This is the clockwise propeller, seen from above, of a four-rotor toy drone. Each drone carries two, with two of the other hand, so 200,000 a year.

It sits on the flat top of a motor bell 16.4 mm across. A 1.5 mm shaft stands 3.8 mm out of it, and two M1.4 threads lie opposite each other at 6.1 mm radius. The duct around it has a 61.4 mm bore, and the guard's underside is 10.8 mm above the bell's top at the centre, and 9 mm at the blade tips.

In hover it lifts 0.30 N, a quarter of the drone's 122 g, at about 18,500 rpm. The peak is 26,000 rpm and 3.8 mN m. It will hit curtains and table legs. Parents replace it at home, so the hand must be recognisable; a strut of each clockwise duct carries a small raised dot.

A blade that meets furniture at 79 m/s needs stiffness and toughness together, so I mould it in nylon with 30% glass.

Four blades, 58 mm across, leave at least 1.75 mm to the bore. The chord grows to 11.4 mm at 19 mm radius. The blade angle falls from 42° at the root to 10° at the tip, because the tip moves faster through the same downwash. Thickness falls from 1.2 to 0.8 mm. At peak speed a blade of about 0.27 g at 17 mm radius pulls 0.00027 x 0.017 x 2,720² = 34 N, under 6 MPa at its root.

The 9.4 mm hub is 6 mm high and cored from below, so its walls stay near 1 mm. A 1.55 mm bore centres it on the shaft, and two ears 1.4 mm thick take the driving screws. A raised pip on the hub matches the dot on the strut.

CAD program (CadQuery, mm):

```python
"""Propeller CW."""

from math import cos, radians, sin, tan
import cadquery as cq

WALL = 1.1
PIP_D = 1.2
PIP_H = 0.3
SHAFT_D = 1.5
BLADES, HUB_D, HUB_H, BLADE_Z, CAMBER = 4, 9.4, 6, 3.2, 0.04
BLADE = [(3.2, 5.4, 42, 1.2), (7, 7, 33, 1.2), (11, 9.2, 24, 1.1), (15, 10.8, 18, 1), (19, 11.4, 14, 0.95), (23, 11, 12, 0.9), (26.5, 9.6, 10.5, 0.85), (28.8, 6, 10, 0.8)]
EAR_R, EAR_D, EAR_H, EAR_ANGLE = 6.1, 3.2, 1.4, 45
CLEAR = 1.6


def polar(r, angle, z=0.0):
    return cq.Vector(r * cos(radians(angle)), r * sin(radians(angle)), z)


PROP_SCREWS = [polar(EAR_R, EAR_ANGLE + 180 * k) for k in range(2)]


def radial(angle):
    """The upright plane through the z axis: its x runs outward, its y up."""
    return cq.Plane((0, 0, 0), xDir=polar(1, angle), normal=polar(1, angle - 90))


def post(place, d, root, tip, draft):
    """A round boss, d across at the tip."""
    wide = d / 2 + (tip - root) * tan(radians(draft))
    return cq.Workplane(obj=cq.Solid.makeCone(wide, d / 2, tip - root, cq.Vector(place.x, place.y, root)))


def turned(points, angle=0.0):
    """A polygon of (radius, z), revolved about z from angle."""
    return cq.Workplane(radial(angle)).polyline(points).close().revolve(360, (0, 0), (0, 1))


def blade_point(row, along, off):
    """A point of a blade's section: along the chord from -1 to 1, and off its camber line."""
    r, chord, angle, _ = row
    u, v = along * chord / 2, CAMBER * chord * (1 - along ** 2) + off
    return cq.Vector(r, u * cos(radians(angle)) - v * sin(radians(angle)), BLADE_Z + u * sin(radians(angle)) + v * cos(radians(angle)))


def blade_section(row):
    full = lambda s: abs(s) ** 0.6 * (1 if s > 0 else -1)
    turns = [radians(-90 + 22.5 * k) for k in range(16)]
    edge = cq.Edge.makeSpline([blade_point(row, cos(t), row[3] / 2 * full(round(sin(t), 6))) for t in turns], periodic=True)
    return cq.Wire.assembleEdges([edge])


def make_propeller_ccw():
    blade = cq.Workplane(obj=cq.Solid.makeLoft([blade_section(row) for row in BLADE]))
    part = (
        turned([(0, 0), (HUB_D / 2 + 0.1, 0), (HUB_D / 2, HUB_H), (0, HUB_H)], EAR_ANGLE + 90)
        .faces(">Z")
        .edges()
        .fillet(0.4)
    )
    for k in range(BLADES):
        part = part.union(blade.rotate((0, 0, 0), (0, 0, 1), 360 / BLADES * k))
    ears = cq.Workplane("XY").slot2D(2 * EAR_R + EAR_D, EAR_D, EAR_ANGLE).extrude(EAR_H)
    hollow = turned([(1.7, 0), (HUB_D / 2 - 1, 0), (HUB_D / 2 - 1.1, HUB_H - WALL), (1.8, HUB_H - WALL)])
    shaft = cq.Workplane("XY").circle((SHAFT_D + 0.05) / 2).extrude(HUB_H)
    screws = cq.Workplane("XY").pushPoints(PROP_SCREWS).circle((CLEAR - 0.1) / 2).extrude(EAR_H)
    return part.union(ears).cut(hollow).cut(shaft).cut(screws)


result = (
    make_propeller_ccw()
    .mirror(radial(EAR_ANGLE).zDir, (0, 0, 0))
    .union(post(polar(HUB_D / 2 - 1.5, EAR_ANGLE + 180), PIP_D, HUB_H - 0.2, HUB_H + PIP_H, 3))
)
```
